This link joins shoulder and elbow of a hand-set arm that holds a catheter drive. Both axes are vertical and 210 mm apart. Heights are from the shoulder shaft's flange.

- Shoulder: the link sits on a 57 mm flange with a 20 mm spigot, 3 mm high, and six M4 screws from below on a 35 mm circle.
- Elbow: a housing for a stack of two 42 mm bearings with a clamping collar between them, 42.5 mm deep from its top face at 130 mm. A cam lever's 10 mm sleeve enters from the right, seen from the shoulder toward the elbow, 20 mm below that face and 16.2 mm from the axis toward the shoulder. The lever's M6 stud runs on through the collar and ends 11 mm beyond the axis, where its tip needs room in the bore's wall. A 6 mm dowel from the other side, at the same height and pointing at the axis, anchors the collar. A 5 mm stop dowel stands in the top face, 25 mm from the axis toward the shoulder.
- A 4 mm cable runs hidden from one hollow shaft to the other, and must be laid in from outside.
- Loads: 110 N m of bending at the shoulder, 40 N m about the elbow's axis.
- Wiped with disinfectant; 40 a year.

Bearing seats, a flange face and a long rise in one piece point to milling from 6061 plate; five set-ups are acceptable at 40 a year.

The elbow hub is 58 mm across, which leaves 8 mm round the 42 mm bearings, and 56 mm deep, so the cable can turn up below the stack. Between the hubs the link narrows to 42 mm and climbs at about 30°.

The cable needs a way in, so I hollow the link from its slanted underside: a pocket 30 mm wide and 38 mm deep, with 6 mm walls and some 15 mm of roof. Slots 9 mm wide lead from it to both hubs. That leaves a section of about 247,000 mm⁴, and 110 N m gives 110,000 x 34 / 247,000 = 15 MPa. Strength is no issue.

The collar's anchor hole lies in the side opposite the lever's port. Upper edges are rounded by 4 mm for wiping, and M3 threads underneath take a cover.

The part in CadQuery (millimetres):

```python
"""Lower link."""

from math import atan2, cos, radians, sin, tan
import cadquery as cq

PITCH = {3: 0.5, 4: 0.7, 5: 0.8, 6: 1, 8: 1.25, 10: 1.5, 16: 2}
B6004 = (20, 42, 12)
B6905 = (25, 42, 9)
PRESS = 0.02  # holes for pressed dowels are this much under size (P7)
SLIP = 0.02  # seats that are put together by hand are this much over size (G7)
HUB_R, HUB_DEPTH, HUB_CAVITY = 29, 56, 37
PIVOT_GAP = 0.5
FLANGE_PCR = 17.5
SPIGOT_D = 20
LOCK_W = 21
LOCK_X = -16.2
LOCK_PORT = 11
LOCK_STUD = 40
ANCHOR_D = 6
LOCK_Z = -PIVOT_GAP - B6905[2] - LOCK_W / 2
PIVOT_SEAT = PIVOT_GAP + B6905[2] + LOCK_W + B6004[2]
ELBOW_LEVERS = (-1, 1)
STOP_R = 25
STOP_D = 5
STOP_SEAT = 12
FLANGE_SCREWS = [(FLANGE_PCR * cos(radians(a)), FLANGE_PCR * sin(radians(a))) for a in range(30, 360, 60)]
CAP_SCREW_Y = 22
CABLE_SLOT = 9
LINK_L, LINK_RISES, LINK_HUB_H, LINK_HALF, LINK_WAIST, LINK_EDGE = 210, (130, 92), 48, 21, 16, 4
LINK_TOP_KNEES, LINK_LOW_KNEE, LINK_COVER_SCREW = (28, 172), 50, (37, 12)
LINK_POCKET_HALF, LINK_POCKET_DEPTH, LINK_PORT = 15, 38, 22


def sketch(plane, corners):
    """A closed outline through corners; a third number rounds that corner."""
    spots = [cq.Vector(*c[:2]) for c in corners]
    outline, last = cq.Workplane(plane), None
    for k, corner in enumerate(corners):
        here, r = spots[k], corner[2] if len(corner) > 2 else 0
        start = middle = end = here
        if r:
            back = (spots[k - 1] - here).normalized()
            on = (spots[(k + 1) % len(spots)] - here).normalized()
            half = back.getAngle(on) / 2
            start = here + back * (r / tan(half))
            middle = here + (back + on).normalized() * (r / sin(half) - r)
            end = here + on * (r / tan(half))
        if last is None:
            outline = outline.moveTo(start.x, start.y)
        elif (start - last).Length > 1e-5:
            outline = outline.lineTo(start.x, start.y)
        if r:
            outline = outline.threePointArc((middle.x, middle.y), (end.x, end.y))
        last = end
    return outline.close()


def holes(part, kind, d, spots, way, depth, through=False):
    """Holes that enter at spots and run along way: drill, tap, ream or bore."""
    r, mouth = d / 2, {"ream": 0.3, "bore": 0.5}.get(kind, 0)
    profile = [(0, 0), (r + mouth, 0), (r, mouth)] if mouth else [(0, 0), (r, 0)]
    core, below = {"tap": ((d - PITCH.get(d, 0)) / 2, 3 * PITCH.get(d, 0)), "ream": (r - 0.1, 1)}.get(kind, (r, 0))
    profile.append((r, depth))
    if through or kind == "bore":
        profile.append((0, depth))
    else:
        if below:
            profile += [(core, depth), (core, depth + below)]
        profile.append((0, depth + below + core * tan(radians(20))))
    tool = cq.Workplane("XZ").polyline(profile).close().revolve(360, (0, 0, 0), (0, 1, 0)).val()
    for at in spots:
        place = cq.Location(cq.Plane(origin=at, normal=way))
        part = part.cut(cq.Workplane(obj=tool.moved(place)))
    return part


def stop_pin_at(angle):
    return -STOP_R * cos(radians(angle)), -STOP_R * sin(radians(angle))


def pivot_housing(part, x, top, pins, side):
    """The seat of a pivot's bearings and lock, with its stop dowels, the way in for the cam lever on one side, the collar's anchor on the other, and the screws of its cap."""
    part = part.cut(
        cq.Workplane("XY", origin=(x, 0, top - HUB_DEPTH)).circle(HUB_CAVITY / 2).extrude(HUB_DEPTH)
    )
    part = holes(part, "bore", B6004[1] + SLIP, [(x, 0, top)], (0, 0, -1), PIVOT_SEAT)
    part = holes(part, "ream", STOP_D - PRESS, [(x + u, v, top) for u, v in map(stop_pin_at, pins)], (0, 0, -1), STOP_SEAT)
    part = holes(part, "tap", 3, [(x, y, top - HUB_DEPTH) for y in (-CAP_SCREW_Y, CAP_SCREW_Y)], (0, 0, 1), 7)
    part = holes(part, "drill", LOCK_PORT, [(x + LOCK_X, side * HUB_R, top + LOCK_Z)], (0, -side, 0), LOCK_STUD + 1)
    return holes(part, "ream", ANCHOR_D - PRESS, [(x, -side * HUB_R, top + LOCK_Z)], (0, side, 0), 10, through=True)


def flange_seat(part, depth):
    """The underside that a pivot shaft is screwed to, with room for the cables."""
    part = holes(part, "bore", SPIGOT_D, [(0, 0, 0)], (0, 0, 1), depth)
    return holes(part, "tap", 4, [(x, y, 0) for x, y in FLANGE_SCREWS], (0, 0, 1), 11)


def link_slope(rise):
    return atan2(rise - LINK_HUB_H, LINK_TOP_KNEES[1] - LINK_TOP_KNEES[0])


def link_underside(rise):
    """The lower edge of a link's side view."""
    low = rise - HUB_DEPTH
    return [(-2 * HUB_R, 0), (LINK_LOW_KNEE, 0, 25), (LINK_LOW_KNEE + low / tan(link_slope(rise)), low, 25), (LINK_L + 2 * HUB_R, low)]


def link_plan():
    r, half = HUB_R, LINK_HALF
    hub = r * tan(atan2(r - half, LINK_WAIST) / 2)
    edge = [(-r, r, r), (hub, r, r), (hub + LINK_WAIST, half, 30), (LINK_L - hub - LINK_WAIST, half, 30), (LINK_L - hub, r, r), (LINK_L + r, r, r)]
    return [*edge, *[(x, -y, r) for x, y, r in reversed(edge)]]


def link_pocket(rise):
    """The frame of the hollow in a link's slanted underside, z into the link, and its length."""
    slope = link_slope(rise)
    frame = cq.Plane(origin=(LINK_LOW_KNEE, 0, 0), xDir=(cos(slope), 0, sin(slope)), normal=(-sin(slope), 0, cos(slope)))
    return frame, (rise - HUB_DEPTH) / sin(slope)


def link_slots(rise):
    """The cable slots from the hollow to both hubs: from, to, and the height of the roof."""
    return [(0, LINK_LOW_KNEE + 24, LINK_PORT), (LINK_LOW_KNEE + (link_pocket(rise)[1] - 30) * cos(link_slope(rise)), LINK_L, rise - HUB_DEPTH + 10)]


rise = LINK_RISES[0]
side = ELBOW_LEVERS[0]

frame, length = link_pocket(rise)
side_view = [
    *link_underside(rise),
    (LINK_L + 2 * HUB_R, rise),
    (LINK_TOP_KNEES[1], rise, 25),
    (LINK_TOP_KNEES[0], LINK_HUB_H, 25),
    (-2 * HUB_R, LINK_HUB_H),
]
part = (
    sketch("XY", link_plan())
    .extrude(rise)
    .intersect(sketch("XZ", side_view).extrude(HUB_R + 1, both=True))
)

# Rounds the edges between the upright walls and the faces that look up
part = part.faces().filter(lambda f: f.normalAt().z > 0.1).edges("not |Y").fillet(LINK_EDGE)

hollow = (
    cq.Workplane(frame)
    .workplane(offset=-10)
    .center(length / 2, 0)
    .rect(length - 12, 2 * LINK_POCKET_HALF)
    .extrude(LINK_POCKET_DEPTH + 10)
    .edges(cq.selectors.ParallelDirSelector(frame.zDir))
    .fillet(8)
)
part = part.cut(hollow)
for start, end, roof in link_slots(rise):
    part = part.cut(
        cq.Workplane("XY").center((start + end) / 2, 0).slot2D(end - start, CABLE_SLOT).extrude(roof)
    )
part = flange_seat(part, LINK_PORT)
part = pivot_housing(part, LINK_L, rise, [0], side)
part = holes(part, "tap", 3, [(LINK_COVER_SCREW[0], y * LINK_COVER_SCREW[1], 0) for y in (-1, 1)], (0, 0, 1), 7)

result = part
```
